Needed: 50,000 a year of the piece that carries the pivot of an exhaust rain flap. Datum: the pipe axis, and the lower edge of the steel band round the pipe.

- Band: outside radius 27.4 mm, 26 mm high. The piece is welded to its back.
- Pivot: crosswise, 47.5 mm behind the axis, 52.5 mm up. The rivet has a 6 mm shank at the near side and a 4.5 mm tip at the far side. The flap's bush on it is 22.1 mm long and needs 0.3 to 1 mm of side play.
- The flap's arm swings in the middle plane, down past the datum behind the pipe. At 78 degrees open its heel stands upright, 18.6 mm in front of the pivot, and must land on metal between heights 22 and 31 mm.
- Lid: 65 mm across, rim's lower edge at 34.5 mm when shut. Off the pipe it may droop 3 to 4 degrees, no more.
- Loads: 100 N upwards at the pivot; 100 N by hand on the flap, against either stop; 50 N sideways on the lid's rim, or on the arm's tail 57.5 mm behind the pivot.

The band's back is at 27.4 mm and the heel's landing at 47.5 − 18.6 = 28.9 mm, which leaves 1.5 mm for the metal. So the piece is a U of 1.5 mm S355 strip. Its web lies on the band and doubles as the open stop, and its two cheeks stand behind the lid with the space between them open for the arm.

The web runs from 3.5 to 31.4 mm, high enough for the heel, with 22.5 mm of it on the band for the weld beads down the folds. The cheeks are 23 mm apart, which gives the bush 0.9 mm of side play. Their holes are 6.2 and 4.7 mm, 0.2 mm over the shank and the tip.

Each cheek's front edge has a sloping ledge, on a line through the pivot, so the rim lands square on it after 3.5 degrees of droop. The 50 N sideways knock has still to be tested: it may bend the cheeks.

The strip is blanked in a compound die and folded on a multi-slide, with 2.25 mm inside radii.

CAD program (CadQuery, mm):

```python
"""Bracket. A U: the web follows the back of the band, and the two cheeks carry the rivet."""

from math import atan2, cos, radians, sin, sqrt, tan
import cadquery as cq

PIPE_D = 50  # standard 50 mm exhaust tube, outside
BAND_R = PIPE_D / 2 + 0.4  # bore with the bolt slack
BAND_T = 2
BAND_OUT = BAND_R + BAND_T
LID_D, LID_H, LID_TOP = 65, 4.5, 39
DROOP = 3.5  # off the pipe the lid sinks this far, onto a ledge of each cheek; on the pipe it stays 1.5 clear of them
BRACKET_T, BRACKET_BEND_R = 1.5, 2.25
CHEEK_GAP, CHEEK_W, CHEEK_H, CHEEK_R, CHEEK_CUT = 23, 31, 68, 15, 16
CHEEK_Y = CHEEK_GAP / 2 + BRACKET_T
WEB_Z, WEB_WRAP = 3.5, 14  # the web lies on the band for this angle each way
PIVOT_X, PIVOT_Z = 47.5, CHEEK_H - CHEEK_W / 2
CHEEK_FRONT, CHEEK_REAR = PIVOT_X - CHEEK_W / 2, PIVOT_X + CHEEK_W / 2
RIVET_D, TIP_D, RIVET_PLAY = 6, 4.5, 0.2  # shank, tip, and their play in the cheeks
SHANK_L = CHEEK_GAP + BRACKET_T  # the shoulder bears on the far cheek, so riveting can't pinch the bush
WEB_MID, CHEEK_MID, WEB_TURN = BAND_OUT + BRACKET_T / 2, BRACKET_BEND_R + BRACKET_T / 2, radians(WEB_WRAP)
WEB_RUN = (CHEEK_GAP / 2 - BRACKET_BEND_R - (WEB_MID + CHEEK_MID) * sin(WEB_TURN)) / cos(WEB_TURN)
CHEEK_X = (WEB_MID + CHEEK_MID) * cos(WEB_TURN) - WEB_RUN * sin(WEB_TURN)


def ledge(x):
    """Height of the sloping ledge on a cheek's front edge: it lies on a line through the pivot, so the lid's rim lands square on it."""
    rim_x = sqrt(LID_D**2 - CHEEK_GAP**2) / 2
    return PIVOT_Z - (PIVOT_X - x) * tan(atan2(PIVOT_Z - LID_TOP + LID_H, PIVOT_X - rim_x) + radians(DROOP))


CHEEK = [(CHEEK_X, WEB_Z, 0), (CHEEK_REAR - CHEEK_CUT, 0, 3), (CHEEK_REAR, CHEEK_CUT, 3), (CHEEK_REAR, CHEEK_H, CHEEK_R), (CHEEK_FRONT, CHEEK_H, CHEEK_R),
         (CHEEK_FRONT, ledge(CHEEK_FRONT), 1), (CHEEK_X, ledge(CHEEK_X), 0)]


def on_band(radius, angle):
    """A point around the band's axis."""
    return radius * cos(radians(angle)), radius * sin(radians(angle))


def on_bend(radius, angle):
    """A point around the axis of the bend between web and near cheek."""
    x, y = on_band(radius, angle)
    return CHEEK_X + x, BRACKET_BEND_R - CHEEK_GAP / 2 + y


WEB_OUT, BEND_OUT = BAND_OUT + BRACKET_T, BRACKET_BEND_R + BRACKET_T
BEND_START, BEND_END = 180 - WEB_WRAP, 270
BEND_HALF = (BEND_START + BEND_END) / 2

# near half of the web, with its bend
web = (
    cq.Workplane("XY", origin=(0, 0, WEB_Z))
    .moveTo(BAND_OUT, 0)
    .threePointArc(on_band(BAND_OUT, -WEB_WRAP / 2), on_band(BAND_OUT, -WEB_WRAP))
    .lineTo(*on_bend(BEND_OUT, BEND_START))
    .threePointArc(on_bend(BEND_OUT, BEND_HALF), on_bend(BEND_OUT, BEND_END))
    .lineTo(*on_bend(BRACKET_BEND_R, BEND_END))
    .threePointArc(on_bend(BRACKET_BEND_R, BEND_HALF), on_bend(BRACKET_BEND_R, BEND_START))
    .lineTo(*on_band(WEB_OUT, -WEB_WRAP))
    .threePointArc(on_band(WEB_OUT, -WEB_WRAP / 2), (WEB_OUT, 0))
    .close()
    .extrude(ledge(CHEEK_X) - WEB_Z)
)

cheek = (
    cq.Workplane("XZ", origin=(0, -CHEEK_GAP / 2, 0))
    .polyline([corner[:2] for corner in CHEEK])
    .close()
    .extrude(BRACKET_T)
)
for x, z, radius in CHEEK:
    if radius:
        corner = cq.selectors.NearestToPointSelector((x, -CHEEK_Y + BRACKET_T / 2, z))
        cheek = cheek.edges("|Y").edges(corner).fillet(radius)

bracket = web.union(cheek).mirror("XZ", union=True)

# the near cheek takes the shank, the far one the tip
result = (
    bracket.copyWorkplane(cq.Workplane("XZ", origin=(0, -CHEEK_Y, 0)))
    .pushPoints([(PIVOT_X, PIVOT_Z)])
    .cboreHole(TIP_D + RIVET_PLAY, RIVET_D + RIVET_PLAY, SHANK_L / 2)
)
```
